The soft lithium pouch in our toy quadcopter must not rattle, yet it can't be clamped hard. Please design what goes between it and the battery door. We build 100,000 craft a year with one in each.

Datum is the point on the door's inner face that lies under the middle of the pouch. The pouch is 25 x 42 mm, weighs 15 g and lies centred 1 mm above that face, against a flat tray on its other side. Its thickness varies a little, and it warms in use. It presses toward the door with 0.22 N in a hard climb, and with about 15 N for a moment in a one-metre fall.

The door has two lips along its sides, 23.8 mm apart inside. Cooling slots cross it before and behind the centre, with their near edges 14.7 mm away, and they must stay open. The piece has to come away with the door when the battery is changed. There is no wet glue at the bench.

A spring that fills a 1 mm gap and forgives a pouch of uneven thickness is most cheaply a piece of soft foam. I take 1.5 mm polyurethane sheet, so closing the door squeezes it by a third and holds the pouch against its tray.

At 18 x 24 mm it spreads the 0.22 N climb load to about 0.5 kPa, and the 15 N of a fall to about 35 kPa. It covers some 40% of the pouch's face and leaves the rest to the air. Its ends stop 2.7 mm short of the cooling slots, and its sides are 2.9 mm clear of the lips.

The sheet comes with adhesive on it, so the pad sticks to the door and lifts away with it. It is die cut, with 2 mm corners that are slower to peel than sharp ones.

The model, in CadQuery:

```python
"""Battery pad."""

import cadquery as cq

PAD_W, PAD_L, PAD_T = 18, 24, 1.5  # soft foam, squeezed by a third

pad = (
    cq.Workplane("XY")
    .box(PAD_W, PAD_L, PAD_T, centered=(True, True, False))
    .edges("|Z")
    .fillet(2)
)

result = pad
```
